This tank takes the dirty water in a scrubbing robot; 1,000 a year. A blower holds it at up to 0.15 bar below the air outside. It must hold 28 litres by the time the float shuts, at z = 350.

Coordinates in mm: x from the centre line, y rearward from the clean tank, z up from the shelf it stands on.
- Room: x ±190, y 0 to 315, z 0 to 455. A frame bar crosses at y 236 to 262, z 392 to 417.
- Floor: a 40 mm suction pipe in a seal for a 48 mm hole at (−110, 179); a drain socket with a 28 mm bore at (110, 179).
- Rear: dirty water enters by the same pipe and seal at x 45, z 369, ahead of the bar.
- Top: hand opening 200 × 110, corners 25, centred at y 92, with a flat rim at least 10 wide for its seal. Level probe, hole 16, at (−150, 54).
- A strap 25 wide crosses at y 207 and presses down at z 425.

A large hollow body with thick walls and no seams suits rotation moulding in HDPE, which detergent does not dissolve. Detergent can crack HDPE that is under stress, though, and suction stresses these walls on every run, so the grade must be one rated against stress cracking. The moulding asks for an even wall and round corners, here 16 mm and more on the main edges. The openings are cut afterwards.

Suction decides the wall. At 15 kPa a flat side 286 mm wide and 8 mm thick would draw in about 5 mm, even with its edges held. So two belts, 16 mm deep, run round the tank below the inlet. I expect about 3 mm with them, to be tested.

The frame bar limits the upper part to y = 230. Below it the tank bulges back to y = 310, which brings the inside to about 38 litres, with some 32 at the float's level. Behind the hand opening the top steps down 22 mm to z = 425. The strap lies on that step, and the step stiffens the rim that the seal needs flat. Sides at ±185 leave 5 mm each for moulding scatter.

The model, in build123d:

```python
"""Recovery tank, in the robot's coordinates: the brief's y = 0 is y = -84 here, and its z = 0 is z = 453."""

from functools import cache
from build123d import *

UP = (0, 0, 1)
DOWN = (0, 0, -1)
BACK = (0, 1, 0)
LEFT = (1, 0, 0)
UNDER = (Align.CENTER, Align.CENTER, Align.MAX)
SHELF_Z = 450
SHELF_T = 3
TANK_W = 370
TANK_ROOT = 6
DIRTY_WALL, DIRTY_R, DIRTY_BELTS, DIRTY_BELT = 8, 16, (580, 720), (64, 28, 16)  # 0.15 bar of suction draws its sides in by 3, at 9 MPa
TANK_Z = SHELF_Z + SHELF_T
CLEAN_TANK = (-344, -84, 924)  # from y, to y, top z: 39 litres
DIRTY_TANK = (-76, 146, 900)  # 38 litres; the probe ends the work at 30.5, and the float shuts at 32
BELLY, SHOULDER = (226, 786), (97, 108, 878)  # it reaches back under the top bar: y and z; a step behind the hatch stiffens the rim: from y, to y, z
HATCH_Y = 8
HATCH = (200, 110, 25)
BLOWER_AT = (-110, 95)
PIPE_WALL = 2
GROMMET_D = 48
STEM_HOLE = 16
INLET_X = 45
INLET_Z = 822
DRAIN_AT = (110, 95)
DRAIN_D = 32
PROBE_AT = ((-156, -260), (-150, -30))


def at(x, y, z, way=UP, along=None):
    """A place whose z axis points that way."""
    return Plane((x, y, z), along or (LEFT if way[0] == 0 else UP), way).location


def outline(points):
    """A polygon through (u, v) or, for a round corner, (u, v, radius)."""
    area = sum(a[0] * b[1] - a[1] * b[0] for a, b in zip(points, [*points[1:], points[0]]))
    face = Face(Wire.make_polygon([p[:2] for p in (points if area > 0 else points[::-1])]))
    for u, v, radius in (p for p in points if len(p) == 3):
        face = face.fillet_2d(radius, [face.vertices().sort_by_distance((u, v, 0))[0]])
    return face if face.normal_at().Z > 0 else -face


def both_sides(half):
    """The corners of a symmetric outline, from those with positive u."""
    return [*half, *((-p[0], *p[1:]) for p in reversed(half))]


def rounded(width, height, radius=None):
    """A rectangle with round corners, or with round ends if no radius is given."""
    with BuildSketch() as shape:
        if radius:
            RectangleRounded(width, height, radius)
        elif width == height:
            Circle(width / 2)
        else:
            SlotOverall(width, height)
    return shape.face()


def bore(places, diameter, depth):
    """Cuts a hole down the z axis of each place into the piece that is being built."""
    with Locations(*places):
        Cylinder(diameter / 2, depth, align=UNDER, mode=Mode.SUBTRACT)


TANK_PORTS = [at(*BLOWER_AT, TANK_Z, DOWN), at(INLET_X, DIRTY_TANK[1], INLET_Z, BACK)]
HATCH_PLACE = Pos(0, HATCH_Y, DIRTY_TANK[2])
DRAIN = at(*DRAIN_AT, TANK_Z, DOWN)
PROBES = [Pos(*place, tank[2]) for place, tank in zip(PROBE_AT, (CLEAN_TANK, DIRTY_TANK))]


@cache
def recovery_body(wall=0):
    """Its outlines from the side and from the front, each with the two belts, and a radius where they meet."""
    (front, back, top), (belly, belly_top), (crest, foot, shoulder), (mouth, floor, deep), edge = DIRTY_TANK, BELLY, SHOULDER, DIRTY_BELT, DIRTY_R + 2

    def belts(face, inward):
        return [(face + inward * inset, z + s * width / 2, TANK_ROOT if inset else edge) for z in DIRTY_BELTS for s, width, inset in ((-1, mouth, 0), (-1, floor, deep), (1, floor, deep), (1, mouth, 0))]

    side = [(front, TANK_Z, 20), (belly, TANK_Z, 20), *belts(belly, -1), (belly, belly_top, 20), (back, belly_top, TANK_ROOT), (back, shoulder, edge), (foot, shoulder, TANK_ROOT),
            (crest, top, edge), (front, top, edge), *belts(front, 1)[::-1]]
    end = both_sides([(TANK_W / 2, 0), *belts(TANK_W / 2, -1), (TANK_W / 2, 2 * top)])
    side, end = (Face(outline(points).outer_wire().offset_2d(-wall)) if wall else outline(points) for points in (side, end))
    with BuildPart() as body:
        extrude(Plane.YZ * side, TANK_W, both=True)
        extrude(Plane.XZ * end, TANK_W, both=True, mode=Mode.INTERSECT)
        rims = body.edges() - body.edges().filter_by(Axis.X) - body.edges().filter_by(Axis.Y).filter_by_position(Axis.Z, DIRTY_BELTS[0] - mouth, DIRTY_BELTS[1] + mouth)
        fillet(rims, DIRTY_R - wall)
    return body.part


with BuildPart() as tank:
    add(recovery_body())
    add(recovery_body(DIRTY_WALL), mode=Mode.SUBTRACT)
    extrude(HATCH_PLACE * rounded(*HATCH), -DIRTY_WALL - 1, mode=Mode.SUBTRACT)
    bore(TANK_PORTS, GROMMET_D, DIRTY_WALL + 1)
    bore([DRAIN], DRAIN_D - 2 * PIPE_WALL, DIRTY_WALL + 1)
    bore(PROBES[1:], STEM_HOLE, DIRTY_WALL + 1)

result = tank.part
```
